- Joins the shoulder housing of a six-axis coffee arm to its elbow housing, and carries everything beyond.
- Datum: the shoulder port's face, z = 0, with +z toward the elbow.
- Shoulder port: bore 80 mm, 10.2 deep; face 87 across; barrel behind it 90. Eight radial M3 × 8 countersunk screws enter through the port's wall, 4.5 mm behind the face.
- Elbow port, facing back on the same axis at z = 131.85: bore 66, 9.7 deep; face 72 across; barrel 75. Eight such screws, also 4.5 behind the face, and in line with the shoulder's eight.
- A rubber band covers each port's screws, flush with the barrel. Under it a PTFE ring, 1 mm wider across than the port's face, stands 0.3 mm out beyond that face and seals against the tube.
- Peak bending moment 103 N m, if the shoulder's brake catches the moving arm in a power cut; the motor gives 54 at most.
- A 3.2 mm wire bundle and its finished plugs pass inside; a hose carrier is strapped round the outside.
- Steam, milk splashes and daily wiping.
- 3,000 a year.

Both ends are round and on one axis, so I turn the tube from thick extruded 6061-T6 and need no casting die.

Each end is a spigot, 0.02 mm a side under its bore, with a shoulder that seats on the port's face. Outside that seat the tube lies 0.3 mm back, to leave room for the port's PTFE ring. The spigots are 9.7 and 9.2 mm long, so neither touches bottom.

Between them the tube is 66 mm outside and 59 inside. Its section modulus is about 10,200 mm³, so 103 N m gives 10.1 MPa. Strength doesn't set the wall; the threads do. At the elbow end about 3.5 mm of metal gives M3 seven turns. At the shoulder end the bore opens to 70 mm, which leaves 5 mm in the spigot where a straight bore would leave 10.5 mm of idle weight.

Flares at 42° lead from the 66 mm tube out to the 90 and 75 mm barrels. Blends of 5 mm at their feet leave no corner to hold milk. Drilling, tapping and anodising follow.

CAD program (CadQuery, mm):

```python
"""Upper tube."""

import math
import cadquery as cq

SHOULDER_OFFSET = 120
UPPER_ARM = 243.55
SEAM_GAP = 0.3  # outside its seat the tube lies so far back from the port's face, for the sealing ring
BAND_T, SLIDE_RING_T = 1, 0.5
LEAD_IN = 0.4
SLIP = 0.02  # a side, off each spigot and bonded shaft


class Size:
    """One size of joint. The origin is where the port's axis meets the joint's; +z is toward the cap, +x toward the port."""

    def __init__(self, radius, port, screw_at, seam_r, seam_screws, web, flange_t):
        self.radius = radius
        self.port = port  # to the port's face
        self.screw_at = screw_at  # from the port's face to its screws, 1.5 diameters at least
        self.seam_r = seam_r  # bore of the port
        self.seam_screws = seam_screws  # count, thread, length
        self.web = web  # from the output end to the ring gear
        self.flange_t = flange_t

    neck_r = property(lambda j: j.radius - BAND_T - SLIDE_RING_T)
    spigot = property(lambda j: j.flange_t - j.web - SEAM_GAP)


LARGE = Size(radius=45, port=SHOULDER_OFFSET - 58 - SEAM_GAP, screw_at=4.5,
             seam_r=40, seam_screws=(8, 3, 8), web=4, flange_t=14)
MEDIUM = Size(radius=37.5, port=50, screw_at=4.5,
              seam_r=33, seam_screws=(8, 3, 8), web=3.5, flange_t=13)
UPPER_TUBE_L, UPPER_TUBE_R, UPPER_BORE_R = UPPER_ARM - LARGE.port - MEDIUM.port, 33, 29.5
TUBE_LAND, FLARE_ANGLE, FLARE_BLEND = 3.5, 42, 5


def section(points):
    """Half a section about z, from corners (r, z) or (r, z, radius)."""
    corners = [p[:2] for p in points]
    sketch = cq.Sketch().polygon([*corners, corners[0]])
    for r, z, radius in (p for p in points if len(p) == 3):
        sketch = sketch.reset().vertices(cq.selectors.NearestToPointSelector((r, z, 0))).fillet(radius)
    return sketch.reset()


def spigot_holes(j, z):
    """The radial screw holes of a seam, each pair drilled right across the tube."""
    count, d, _ = j.seam_screws
    pair = cq.Workplane("YZ", origin=(0, 0, z)).circle(d / 2).extrude(j.seam_r, both=True)
    return [pair.rotate((0, 0, 0), (0, 0, 1), (k + 0.5) * 360 / count) for k in range(count // 2)]


def spigot_end(j):
    """A tube's end from its tip to its land; the port's face lies on z = 0."""
    r = j.seam_r - SLIP
    return [(r - LEAD_IN, -j.spigot), (r, LEAD_IN - j.spigot), (r, 0), (j.neck_r - 0.2, 0), (j.neck_r - 0.2, SEAM_GAP),
            (j.radius - 0.3, SEAM_GAP), (j.radius, SEAM_GAP + 0.3)]


def tube_end(j, tube_r):
    flare = (j.radius - tube_r) / math.tan(math.radians(FLARE_ANGLE))
    return [*spigot_end(j), (j.radius, TUBE_LAND, 1.5), (tube_r, TUBE_LAND + flare, FLARE_BLEND)]


def far_end(points, length):
    return [(r, length - z, *radius) for r, z, *radius in reversed(points)]


UPPER_MOUTH = [(LARGE.seam_r - 5, -LARGE.spigot), (LARGE.seam_r - 5, 6), (UPPER_BORE_R, 14)]

outside = tube_end(LARGE, UPPER_TUBE_R) + far_end(tube_end(MEDIUM, UPPER_TUBE_R), UPPER_TUBE_L)
profile = section([*outside, (UPPER_BORE_R, UPPER_TUBE_L + MEDIUM.spigot), *reversed(UPPER_MOUTH)])
tube = cq.Workplane("XZ").placeSketch(profile).revolve(360, (0, 0, 0), (0, 1, 0))
for holes in spigot_holes(LARGE, -LARGE.screw_at) + spigot_holes(MEDIUM, UPPER_TUBE_L + MEDIUM.screw_at):
    tube = tube.cut(holes)

result = tube
```
